- The loose port cheek that clamps a robot fish's tail fin against the fixed cheek of its fork.
- Datum: the centre of the fin's locating peg, seen from the side.
- Fin root: printed, nominally 5 mm thick, with some scatter. Its peg is 4 mm across and stands 2.5 mm out to port.
- Two M3 screws pass through fork, fin and this part, 8 mm above and 8 mm below the peg. Their nuts bear on its outer face.
- The fork's full thickness begins 11 mm forward of the peg. Its port face lies 3.5 mm outside the fin's.
- The fixed cheek opposite reaches 8 mm aft, about 28 mm up and 23 mm down.
- Load: the fin pushes sideways with 29 N at rated torque, centred 64 mm aft of the peg, reversing at 2 Hz.
- Fresh and sea water.
- 20 a year.

Because the cheek is loose, the two screws close on the fin whatever thickness the print comes out at. A fixed slot would either rattle or refuse the fin.

It is flat, so it is cut by laser from 3 mm 6061, tumbled to take off the sharp edges, and anodised. At 3 mm it stays 0.5 mm below the fork's port face and is still thicker than the peg is long, so the peg ends 0.5 mm below its outer face.

The outline repeats the fixed cheek, so the root is gripped between two equal faces and the fork looks whole from both sides. The front edge stops 0.3 mm short of the fork's step, which keeps the plate from jamming there before it clamps. The screw holes are 3.4 mm and the peg's hole 4.6 mm, loose enough for a printed peg.

CAD program (CadQuery, mm):

```python
"""Fin plate. The fork's port cheek.

x is forward and y up, from the tail's turning axis: the peg's centre is at (-61, -1).
z runs to starboard, from the outer face at 0 to the fin's side at 3.
"""

import cadquery as cq

FIN_X = -61
FIN_PLATE_T = 3
FIN_SCREWS = [(FIN_X, -9), (FIN_X, 7)]
FIN_PEG, FIN_PEG_D = (FIN_X, -1), 4  # to port, in the plate: the fin seats only the right way up
FORK_SLOT_X = -50
FORK_SHOULDER, FORK_BACK = (-34, 36), [(-57, 23), (-69, 1), (-56, -22)]  # x, y of its outer edge
CLEAR = {2.5: 2.9, 3: 3.4, 4: 4.5}
FAR = 300
JAW_FOOT = (-32, -32)

# A piece of its own, so that the screws clamp the fin whatever its printed thickness
plate = (
    cq.Workplane("XY")
    .moveTo(*FORK_SHOULDER)
    .lineTo(*FORK_BACK[0])
    .threePointArc(*FORK_BACK[1:])
    .lineTo(*JAW_FOOT)
    .close()
    .pushPoints(FIN_SCREWS)
    .circle(CLEAR[3] / 2)
    .pushPoints([FIN_PEG])
    .circle(FIN_PEG_D / 2 + 0.3)
    .extrude(FIN_PLATE_T)
)
slot = cq.Workplane("XY", origin=(FORK_SLOT_X - 0.3, 0, 0)).box(FAR, FAR, FAR, centered=(False, True, True))

result = plate.cut(slot)
```
